The 1.6 t sheet carriage of a punch press rides on four guide blocks, 100 mm wide, 110 long with M10 holes at 82 x 62 mm, and this part joins them under upright webs. From a datum midway between the rear blocks, these lie 1175 mm to each side and the front pair 615 mm ahead; cross webs stand 12 mm behind and 215 mm ahead, long webs 550 and 1175 mm to each side, an M12 x 1 sensor looks down 55 mm behind and 900 mm to one side, and a 4 mm grease line reaches each block's rear end. At full travel fixed parts take the middle 920 mm from 250 mm ahead; at either end two absorbers with 25 mm buttons and 25 mm of stroke, 135 mm to each side and 7 mm above the blocks' tops, push with 23 kN each, 105 mm behind or 215 mm ahead; 40 a year, for dusty halls.

Four blocks must lie in one plane, or the carriage binds on its rails. I laser-cut one plate of S355, 15 mm thick when finished, weld the webs on and relieve the whole carriage; only then is the underside faced and drilled, so that welding can't pull the seats out of true.

The plate is a U, 2450 mm wide and 790 mm long. Its notch, 1070 mm wide, lets the two arms pass beside the fixed parts and stops 35 mm short of them as the absorbers' buttons touch; once these have given their 25 mm, 10 mm is left. Radii of 40 mm ease the stress where the arms begin.

The absorbers meet the plate's edges, at the rear and in the notch. A 25 mm button covers about 350 mm² of a 15 mm edge, so 23 kN presses with about 66 MPa.

Sixteen 11 mm holes take the blocks' screws. A 10 mm hole lies 30 mm behind each block for its grease line, and the sensor screws straight into the plate.

The model, in CadQuery:

```python
"""Carriage base. The brief's datum lies at x = 1715, y = 0; x runs to the rear, z up, and the underside is at z = 723."""

import math
import cadquery as cq

SIDES = (-1, 1)
BED_Z = 675
RAIL_35 = {"top": 48, "holes": (82, 62), "screw": 10}  # flange blocks
Y_RAIL_Y = 1175
Y_BLOCKS = (1715, 1100)
CAR_Z = BED_Z + RAIL_35["top"]
CAR_X = (1030, 1820)
WING_Y = (535, 1225)
CAR_WEB_Z = (CAR_Z + 15, 888)
CROSS_X = (1500, 1727)
GREASE_HOLE = 10
Y_SENSOR = (1770, 900)
CLEARANCE = {4: 4.5, 5: 5.5, 6: 6.6, 8: 9, 10: 11, 12: 13.5, 16: 17.5, 20: 22}


def row(count, pitch, middle=0):
    return [middle + pitch * (k - (count - 1) / 2) for k in range(count)]


Y_BLOCK_SEATS = [(x, s * Y_RAIL_Y) for s in SIDES for x in Y_BLOCKS]
across, along = RAIL_35["holes"]
Y_BLOCK_BOLTS = [(u, v) for x, y in Y_BLOCK_SEATS for u in row(2, along, x) for v in row(2, across, y)]


def grease_hole(seat):
    """Where a guide block's grease line goes through the base."""
    x, y = seat
    return x + 85, y - math.copysign(30, y)


(x0, x1), (y0, y1) = CAR_X, WING_Y
half = [(x1, y1), (x0, y1), (x0, y0), (CROSS_X[0], y0)]

result = (
    cq.Workplane("XY", origin=(0, 0, CAR_Z))
    .polyline(half + [(x, -y) for x, y in half[::-1]])
    .close()
    .extrude(CAR_WEB_Z[0] - CAR_Z)
    .edges("|Z")
    .filter(lambda e: abs(e.Center().x - CROSS_X[0]) < 1)
    .fillet(40)
    .faces(">Z")
    .workplane(origin=(0, 0, 0))
    .pushPoints(Y_BLOCK_BOLTS)
    .hole(CLEARANCE[RAIL_35["screw"]])
    .pushPoints([grease_hole(q) for q in Y_BLOCK_SEATS])
    .hole(GREASE_HOLE)
    .pushPoints([Y_SENSOR])
    .hole(12)  # M12 x 1
)
```
